This lid closes the battery compartment in a welding robot's base and also carries what is inside. Measure from the centre of the opening, which is 84 wide and 78 high. A foam gasket, 5 mm wide and 2 mm thick, runs round it in a rebate 1.4 mm deep in the casting. The casting has four M4 threads at (±52, ±36), on a machined pad 114 × 94 mm.

On the inner face sit a 64 × 38 mm circuit board, centred 18 mm below the middle with M3 screws on 55 × 29 mm, and a battery pack 51 × 29 × 15 mm, centred 21 mm above it with M3 screws 62 mm apart. Both must come out with the lid as one unit, and the board needs air behind its solder joints. The outside sees spatter and grinding dust. We build 1,500 robots a year.

The lid is a flat plate of 2 mm S235, laser-cut to 114 × 94 mm with 8 mm corners, so it covers the whole pad. Beyond the gasket, 3 mm of metal still bears on the casting above and below, and 10 mm at the sides.

Four 4.5 mm holes take the M4 screws. Six 4.2 mm holes hold self-clinching standoffs, four for the board and two for the battery. These holes are drilled, as the standoffs grip in them. No loose nuts are needed inside. The standoffs are threaded right through, and their screws close them against dust.

The board reaches 37 mm below the centre and the pack 35.5 mm above it. Both pass the opening's 39 mm, so the loaded lid goes straight in. Paint protects the steel.

The model, in CadQuery:

```python
"""Battery cover. The origin is the centre of the opening, on the lid's inner face; y points down and z outward."""

import cadquery as cq


def grid(xs, ys):
    return tuple((x, y) for x in xs for y in ys)


def flipped(spots):
    """The same spots, seen from the other side."""
    return tuple((x, -y) for x, y in spots)


BATTERY_LID = (114, 94)
LID_CORNER = 8
BATTERY_BOLTS = grid((-52, 52), (-36, 36))
BATTERY_BOLT_CLEAR = 4.5
BOARD_AT = (0, -18)
STANDOFF_HOLE = 4.2
BOARD_BOLTS = grid((-27.5, 27.5), (-14.5, 14.5))
BATTERY_Y = 21
PACK_BOLTS = grid((-31, 31), (BATTERY_Y - BOARD_AT[1],))

thick = 2

cover = (
    cq.Workplane("XY")
    .box(*BATTERY_LID, thick, centered=(True, True, False))
    .edges("|Z")
    .fillet(LID_CORNER)
    .faces(">Z")
    .workplane(origin=(0, 0, thick))
    .pushPoints(BATTERY_BOLTS)
    .hole(BATTERY_BOLT_CLEAR)
    .faces(">Z")
    .workplane(origin=(BOARD_AT[0], -BOARD_AT[1], thick))
    .pushPoints(flipped(BOARD_BOLTS + PACK_BOLTS))
    .hole(STANDOFF_HOLE)
)

result = cover
```
